- Floor and walls of a glass lifter's housing; light rain; 300 yearly.
- Datum: turning axis; x right, y up, z from glass. Wall positions run anticlockwise from each wall's middle.
- Frame tubes, 143–203 out, stand at z31 on it and an octagonal plate, 320/370 across upright/diagonal sides.
- Four 55 sockets leave diagonally, z31–86; tray arrives from the glass side. Cup screws need ±56 beyond 284, below z37.
- Contents reach x−307/317, y298.
- Floor M4: (±50,−216),(±50,−240),(±14,−294),(±13,−268),(−40,246),(−40,290),(65,246),(65,290),(−228,132),(−123,228),(−87,228). M5 nuts: (−255,±90.5),(259.5,±95).
- Diagonal walls: M14 at 80,120 (left), −80,−120 (right), z113; 4 mm rivets ±40, z115; lower right M6 at 98, z62/105; lower left inlet 27.5x20 at −128, z112.
- Top: switch 19.2x13 at 57, z112.
- Bottom: M8 ±38, z119; M6 ±60, z42; 20x8 lever, z62–70, pivots at y−282, stops at ±45°.
- Cover: z138.5; M5 nuts 290 out, ±136.

So many openings at 300 a year call for laser-cut sheet, folded. I use 2 mm DC01, which folds at a 2 mm inside radius and welds to the frame.

An octagon follows the contents closely: 660 mm across its upright walls and 604 mm across the diagonal ones. The floor's opening leaves 0.3 mm round the octagonal plate, so the frame tubes bridge the joint and are welded to both.

The walls rise to z 138.5 and turn inward as lips under the cover. The diagonal lips are 22 mm wide because they carry the cover's nuts, 12 mm in from the wall. The other lips carry none and are 12 mm.

Each socket has a slot 59 mm wide, 2 mm clear on each side. It is open at the top, so the tray can come on after the sockets are welded. A wider notch below frees the cup screws.

The lever's slot is 124 mm long. Its ends stop the lever at 45 degrees each way.

CAD program (CadQuery, mm):

```python
"""Tray."""

import math
import cadquery as cq

CORNERS = UR, UL, LL, LR = (45, 135, 225, 315)  # the four arms
SIDES = RIGHT, TOP, LEFT, BOTTOM = (0, 90, 180, 270)  # the four short walls
HOSE_SIDE = {UR: -1, UL: 1, LL: 1, LR: -1}  # the side of each arm on which its hoses lie
CLEAR = {3: 3.4, 4: 4.5, 5: 5.5, 6: 6.6, 8: 9, 12: 12.5}  # clearance holes
RIVET_HOLE, CLINCH_HOLE = 4.2, 6.4
TRAY_Z, TRAY_T, TRAY_R = 29, 2, 2
SOCKET = 55
SOCKET_GAP = 2  # between a socket and the walls round it
FLOOR_FLAT = 160
FLOOR_DIAG = 185
WALL_FLAT, WALL_DIAG, LIP_FLAT, LIP_DIAG = 330, 302, 12, 22
COVER_TOP = 140
COVER_T = 1.5
COVER_Z = COVER_TOP - COVER_T
COVER_SCREW_R, COVER_SCREW_V = 290, 136
NOTCH_HALF, NOTCH_R, NOTCH_Z = 56, 284, 37  # room for the inner pads' screws
FILLER_RIVET_V = 40
FILLER_RIVET_Z = 115
COUPLING_V = (80, 120)
COUPLING_Z = 113
COUPLING_THREAD = 14
INLET_V, INLET_Z, INLET_CUT = -128, 112, (27.5, 20)  # IEC 60320 C14
SWITCH_V, SWITCH_Z, SWITCH_CUT = 57, 112, (19.2, 13)
HOLDER_V = 98
HOLDER_SCREWS = (62, 105)
VALVE_Y = -282
VALVE_SCREWS, VALVE_BOLTS = [(-14, -12), (14, -12)], [(-13, 14), (13, 14)]
LEVER_Z = 62
LEVER_T = 8
LEVER_W = 20
LEVER_SLOT = WALL_FLAT + VALVE_Y + LEVER_W / math.sqrt(2) + 0.05  # half its length; its ends stop the lever
SECTOR_SCREW_X = 60
SECTOR_SCREW_Z = 42
GUARD_BOLT_X = 38
GUARD_BOLT_Z = 119
BATTERY, BATTERY_X = (98, 151, 95), -255  # 12 V 12 Ah block
TANK_W = 80
TANK_L = 100
TANK_X = 205
TANK_LID_T = 6
TANK_END_T = 3
TANK_ALL = TANK_LID_T + TANK_L + TANK_END_T
STRAP_SCREW = 15
PUMP_AT, PUMP_FEET = (15, 268), [(x, y) for x in (-55, 50) for y in (-22, 22)]
MANIFOLD_Y = (-216, -240)
MANIFOLD_SCREW = 50
FUSE_AT = (-228, 132)
ALARM_AT = (-105, 228)
ALARM_FEET = [(-18, 0), (18, 0)]
STRAP_SCREWS = [(x, s * (half + STRAP_SCREW)) for x, half in ((BATTERY_X, BATTERY[1] / 2), (TANK_X + TANK_ALL / 2, TANK_W)) for s in (-1, 1)]
PUMP_SCREWS = [(PUMP_AT[0] + x, PUMP_AT[1] + y) for x, y in PUMP_FEET]
FLOOR_SCREWS = [(s * MANIFOLD_SCREW, y) for y in MANIFOLD_Y for s in (-1, 1)] + [(x, VALVE_Y + y) for x, y in VALVE_SCREWS] + PUMP_SCREWS + [FUSE_AT] + [(ALARM_AT[0] + x, ALARM_AT[1] + y) for x, y in ALARM_FEET]


def on_wall(angle, out, along, z):
    """A workplane on an upright wall that faces the given angle: z outward, x along the wall, y away from the glass."""
    c, s = math.cos(math.radians(angle)), math.sin(math.radians(angle))
    return cq.Workplane(cq.Plane((out * c - along * s, out * s + along * c, z), (-s, c, 0), (c, s, 0)))


def octagon(flat, diag):
    """Corners of an octagon, by the distances of its upright and its diagonal sides."""
    half = diag * math.sqrt(2) - flat
    return [(flat, -half), (flat, half), (half, flat), (-half, flat), (-flat, half), (-flat, -half), (-half, -flat), (half, -flat)]


def turned(shape, angle):
    """The shape, turned about the z axis."""
    return shape.rotate((0, 0, 0), (0, 0, 1), angle)


def tray_wall(out, other, lip):
    """One wall of the tray, facing +x, with its two folds and its mitred lip."""
    half, slope, fold = other * math.sqrt(2) - out, math.tan(math.radians(22.5)), TRAY_R + TRAY_T
    short = half - fold * slope - 1  # the folds end in a relief
    wall = (
        cq.Workplane("XZ")
        .moveTo(out - 2 * fold, TRAY_Z)
        .lineTo(out - fold, TRAY_Z)
        .tangentArcPoint((out, TRAY_Z + fold), relative=False)
        .lineTo(out, COVER_Z - fold)
        .tangentArcPoint((out - fold, COVER_Z), relative=False)
        .lineTo(out - lip, COVER_Z)
        .lineTo(out - lip, COVER_Z - TRAY_T)
        .lineTo(out - fold, COVER_Z - TRAY_T)
        .tangentArcPoint((out - TRAY_T, COVER_Z - fold), relative=False)
        .lineTo(out - TRAY_T, TRAY_Z + fold)
        .tangentArcPoint((out - fold, TRAY_Z + TRAY_T), relative=False)
        .lineTo(out - 2 * fold, TRAY_Z + TRAY_T)
        .close()
        .extrude(short, both=True)
    )
    web = cq.Workplane("XY", origin=(out - TRAY_T / 2, 0, (TRAY_Z + COVER_Z) / 2)).box(
        TRAY_T, 2 * (half - TRAY_T * slope - 0.2), COVER_Z - TRAY_Z - 2 * fold
    )
    mitre = (
        cq.Workplane("XY", origin=(0, 0, COVER_Z))
        .polyline([(out - fold, short), (out - lip, short), (out - lip, short - (lip - fold) * slope)])
        .close()
        .extrude(-TRAY_T)
    )
    return wall.union(web).cut(mitre).cut(mitre.mirror("XZ"))


fold, cut = TRAY_R + TRAY_T, 3 * TRAY_T
tray = (
    cq.Workplane("XY", origin=(0, 0, TRAY_Z))
    .polyline(octagon(WALL_FLAT - fold, WALL_DIAG - fold))
    .close()
    .polyline(octagon(FLOOR_FLAT + 0.3, FLOOR_DIAG + 0.3))
    .close()
    .pushPoints(FLOOR_SCREWS + [(x, VALVE_Y + y) for x, y in VALVE_BOLTS])
    .circle(CLEAR[4] / 2)
    .pushPoints(STRAP_SCREWS)
    .circle(CLINCH_HOLE / 2)
    .extrude(TRAY_T)
)

flat_wall = tray_wall(WALL_FLAT, WALL_DIAG, LIP_FLAT)
for a in SIDES:
    tray = tray.union(turned(flat_wall, a))

diag_wall = tray_wall(WALL_DIAG, WALL_FLAT, LIP_DIAG)
# the socket's slot, and the notch under it
slot = cq.Workplane("XY", origin=(WALL_DIAG, 0, NOTCH_Z)).box(
    2 * LIP_DIAG + 2, SOCKET + 2 * SOCKET_GAP, COVER_TOP, centered=(True, True, False)
)
notch = cq.Workplane("XY", origin=(WALL_DIAG, 0, 0)).box(
    2 * (WALL_DIAG - NOTCH_R), 2 * NOTCH_HALF, NOTCH_Z, centered=(True, True, False)
)
cover_screws = (
    cq.Workplane("XY", origin=(0, 0, COVER_Z))
    .pushPoints([(COVER_SCREW_R, s * COVER_SCREW_V) for s in (-1, 1)])
    .circle(CLINCH_HOLE / 2)
    .extrude(cut / 2, both=True)
)
for a in CORNERS:
    tray = tray.union(turned(diag_wall, a))
    for tool in (slot, notch, cover_screws):
        tray = tray.cut(turned(tool, a))

holes = [(a, WALL_DIAG, HOSE_SIDE[a] * v, COUPLING_Z, COUPLING_THREAD + 0.5) for a in CORNERS for v in COUPLING_V]
holes += [(a, WALL_DIAG, s * FILLER_RIVET_V, FILLER_RIVET_Z, RIVET_HOLE) for a in CORNERS for s in (-1, 1)]
holes += [(LR, WALL_DIAG, HOLDER_V, z, CLEAR[6]) for z in HOLDER_SCREWS]
holes += [(BOTTOM, WALL_FLAT, s * GUARD_BOLT_X, GUARD_BOLT_Z, CLEAR[8]) for s in (-1, 1)]
holes += [(BOTTOM, WALL_FLAT, s * SECTOR_SCREW_X, SECTOR_SCREW_Z, CLEAR[6]) for s in (-1, 1)]
for *place, d in holes:
    tray = tray.cut(on_wall(*place).circle(d / 2).extrude(cut / 2, both=True))
tray = tray.cut(on_wall(LL, WALL_DIAG, INLET_V, INLET_Z).box(*INLET_CUT, cut))
tray = tray.cut(on_wall(TOP, WALL_FLAT, SWITCH_V, SWITCH_Z).box(*SWITCH_CUT, cut))
tray = tray.cut(on_wall(BOTTOM, WALL_FLAT, 0, LEVER_Z + LEVER_T / 2).box(2 * LEVER_SLOT, LEVER_T + 2, cut))

result = tray
```
